An air cylinder turns a 14.96 mm shaft through this lever. From the shaft axis, the cylinder's pin is 47 mm away, 26° anticlockwise from the shaft's key, seen from the front. The pin is 8 mm and runs in a pressed bush 10 mm outside and 8 mm long; the fork round it is 9 mm wide, centred on the cylinder's plane, and its slot ends 10 mm beyond the pin.

The key is 5 x 5 x 25 mm and its top is 9.5 mm from the shaft axis. Spacers of 22 mm diameter bear on the hub 3.8 mm in front of the cylinder's plane and 21.2 mm behind it. The nearest pocket wall stands 15.8 mm from the axis. The rod pushes with 523 N, giving 24 N m, in room air. Yearly need: 400.

The lever is milled from 7075-T6, strong enough for a thin web and a key in aluminium.

A 30 mm hub clears the pocket by 0.8 mm and is 25 mm long, the full length of the key. The key's 3.2 kN on about 20 x 2.1 mm of keyway is 76 MPa. The keyway runs right through, so it can be broached.

The web is 7.6 mm thick, leaving 0.7 mm each side in the fork, and 16 mm wide. That leaves 3 mm round the bush and 2 mm to the bottom of the fork's slot. At the hub's edge, 506 N on a 32 mm lever bends it to about 50 MPa; R6 fillets ease the joint.

The web sits at one end of the hub, in line with the cylinder. Two M4 set screws over the key take up its play. Both bores are parallel and come from one set-up.

CAD program (OpenSCAD, mm):

```openscad
// Crank.

$fn = 96;

SHAFT_D = 15;
KEY_W = 5;
KEY_L = 25;
KEYWAY_TOP = 9.8;
CRANK_L = 47;
CRANK_ANGLE = 64;
CRANK_W = 16;
WEB_T = 7.6;
BOSS_D = 30;
EYE_D = 10;
SET_YS = [8, 16];
BOSS_L = KEY_L;
FILLET_R = 6;
SET_D = 4;
eps = 0.01;

CRANK_EYE = CRANK_L * [-cos(CRANK_ANGLE), sin(CRANK_ANGLE)];

module crank_outline() {
    offset(r = -FILLET_R) offset(delta = FILLET_R) {
        circle(d = BOSS_D);
        rotate(180 - CRANK_ANGLE)
            hull() {
                circle(d = CRANK_W);
                translate([CRANK_L, 0]) circle(d = CRANK_W);
            }
    }
}

module bores() {
    circle(d = SHAFT_D);
    translate([-KEY_W / 2, 0]) square([KEY_W, KEYWAY_TOP]);
    translate(CRANK_EYE) circle(d = EYE_D);
}

module crank() {
    difference() {
        rotate([90, 0, 0]) {
            linear_extrude(WEB_T, center = true) crank_outline();
            translate([0, 0, WEB_T / 2 - BOSS_L])
                cylinder(h = BOSS_L - WEB_T + eps, d = BOSS_D);
        }
        rotate([90, 0, 0])
            linear_extrude(2 * BOSS_L, center = true) bores();
        for (y = SET_YS)
            translate([0, y, 0]) cylinder(h = BOSS_D / 2 + eps, d = SET_D);
    }
}

crank();
```
